- Sets the jet of a remote water cannon: the water leaves through the ring between this part and the nozzle's mouth.
- Flow: 250 L/min with 10 bar behind it, at about 44 m/s. Pressure can reach 12 bar.
- Datum: the outer face of a web across the nozzle's bore. The part stands on it, over a central M8 thread in the web. The water comes through six 10 mm holes in the web, on a 24 mm circle round the thread, so the foot may be 14 mm across at most.
- The bore is 36 mm up to 28 mm from the datum. From there it opens at 45° to 56 mm across, at 38 mm.
- A sleeve ahead of the mouth leaves the part free up to 50 mm from the datum, screw head included.
- Dirty water with fine grit.
- One to a cannon, 20 a year.

The flow and speed fix the opening: 0.00417 m³/s / 44 m/s = 95 mm². I get it as a 0.8 mm ring between a sharp lip, 37.2 mm across, and the mouth's 45° cone. The lip lies 29.7 mm from the web. Its height sets the gap, so that length is the one to hold closely.

Below the lip, a 13 mm stem leaves about 885 mm² of the bore open, nine times the ring, and the web's holes have 471 mm², five times the ring, so little pressure is lost before it. A 7 mm high cone leads the water out from stem to lip. Above it, the rim runs straight for 6 mm.

At 12 bar the water pushes with about 1.3 kN on the 37.2 mm disc. The M8 screw through the 8.5 mm bore takes that at 36 MPa.

It is turned from stainless 304 bar in one setting, so lip and bore run true. That alone doesn't make the ring even: the 8.5 mm bore leaves 0.25 mm all round the M8 screw, and nothing else centres the part. Off centre by that much, the gap runs from 0.62 to 0.98 mm. So before the screw is tightened, the lip must be centred in the mouth with three equal feeler strips, 3 mm wide and about 0.75 mm thick, that just fill the gap. Strips of the usual 12.7 mm width don't go in, because they lie flat across the hollow cone. The material resists rust at the lip.

CAD program (build123d, mm):

```python
"""Nozzle baffle."""

import math
from build123d import *

NOZZLE_L = 165


def corner(before, point, after, size):
    """Start, middle and end of a rounded corner; a negative size gives a chamfer, which has no middle."""
    back, on = (before - point).normalized(), (after - point).normalized()
    if size < 0:
        return point - back * size, None, point - on * size
    half = math.radians(back.get_angle(on)) / 2
    reach = size / math.tan(half)
    return point + back * reach, point + (back + on).normalized() * (size / math.sin(half) - size), point + on * reach


def edges_through(points, sizes, closed):
    corners = [corner(points[k - 1], p, points[(k + 1) % len(points)], size) if size else (p, None, p) for k, (p, size) in enumerate(zip(points, sizes))]
    edges = []
    for k, (start, middle, end) in enumerate(corners):
        if middle is not None:
            edges.append(Edge.make_three_point_arc(start, middle, end))
        elif (end - start).length > 1e-6:
            edges.append(Edge.make_line(start, end))
        onward = corners[(k + 1) % len(corners)][0]
        if (closed or k + 1 < len(corners)) and (onward - end).length > 1e-6:
            edges.append(Edge.make_line(end, onward))
    return edges


def outline(points):
    """A face through (u, v) points; a third number rounds that corner, or chamfers it if negative."""
    return Face(Wire(edges_through([Vector(*p[:2]) for p in points], [p[2] if len(p) > 2 else 0 for p in points], True)))


def turned(points, place=Location(), mode=Mode.ADD):
    """Revolves a half section of (radius, z) points about the z axis of place."""
    revolve(place * (Plane.XZ * outline(points)), Axis.Z.located(place), mode=mode)


WEB_AT = 115
BAFFLE_R, NOZZLE_GAP = 18.6, 0.8
BAFFLE_LIP = NOZZLE_L - 28 + BAFFLE_R + NOZZLE_GAP * math.sqrt(2) - WEB_AT - 12
BAFFLE_L = BAFFLE_LIP + 6

with BuildPart() as part:
    turned([(4.25, 0), (6.5, 0), (6.5, BAFFLE_LIP - 7), (BAFFLE_R, BAFFLE_LIP), (BAFFLE_R, BAFFLE_L), (4.25, BAFFLE_L)])

result = part.part
```
